Behind the robot's lifting column the motors and a belt need a cover that service people can take off quickly. The column has three equal bays, so 36 covers a year. The top bay lies 2.5 to 3.6 m above the floor.

Datum is the middle of a bay, in the plane of the side casings' rear flanges. The flanges run from x = ±234 to ±255 and have M4 threads at x = ±247.4, heights ±160 and ±480. Steel plates cross the column above and below the bay and leave 1099 mm between them. A bundle of cables and a vacuum hose hangs from 41 mm behind the flange plane; at the left edge of the lowest bay one cable comes within a few millimetres of it. None of those lines may be undone or pushed aside to open a bay. To the right of the column the space is free. In front of the cover the carriage with the motors and the belt runs up and down; its nearest edge passes 4 mm from the flange plane. Dry hall; the cover carries nothing.

The cables rule out lifting the cover off backwards, so it has to slide out to the right, between them and the flanges. That calls for a flat sheet: a rim folded forward would catch on the right flange. I laser-cut it from 1.9 mm DC01 and powder coat it. It weighs about 8 kg, which one person can manage with both hands free; so the top bay is opened from a work platform, never from a ladder.

The width of 511 mm brings it flush with the outer edges of the two flanges. The height is 1086 mm, which leaves 6 to 7 mm to the plate at each end, so it can tilt a little on the way out without jamming. The corners are rounded to 3 mm.

Eight 4.5 mm holes, four down each side, match the flange threads. Along each side at most 320 mm lies between screws, close enough to stop a sheet this thin from rattling. Between the two sides it may bow by 2 mm at most, checked with a straightedge after coating, which leaves 2 mm to the passing carriage.

The model, in build123d:

```python
"""Casing back. Slides out to the right, between the flanges and the hanging cables, and lays motors and belt bare; no line is undone for it.
Drawn lying down: y is the height from the middle of the bay, and the face at z = T2 lies on the flanges."""

from build123d import *

T2 = 1.9
CLEAR = {3: 3.4, 4: 4.5, 5: 5.5, 6: 6.6, 8: 9, 10: 11, 12: 13.5, 16: 17.5}  # ISO 273 medium
GAP_HALF = 82
UPRIGHT = (152.4, 101.6)
COLUMN_HALF = GAP_HALF + UPRIGHT[0]
CASING_LONG = 1098
CASING_SCREWS = (-480, -160, 160, 480)
CASING_HALF, CASING_SCREW_X, CASING_BACK_LONG = COLUMN_HALF + 21, COLUMN_HALF + 13, CASING_LONG - 12
CUT = Mode.SUBTRACT


def circles(diameter, points, mode=CUT):
    with Locations(*points):
        Circle(diameter / 2, mode=mode)


CASING_BACK_SCREWS = [(side * CASING_SCREW_X, z) for side in (-1, 1) for z in CASING_SCREWS]

with BuildPart() as cover:
    with BuildSketch():
        RectangleRounded(2 * CASING_HALF, CASING_BACK_LONG, 3)
        circles(CLEAR[4], CASING_BACK_SCREWS)
    extrude(amount=T2)

result = cover.part
```
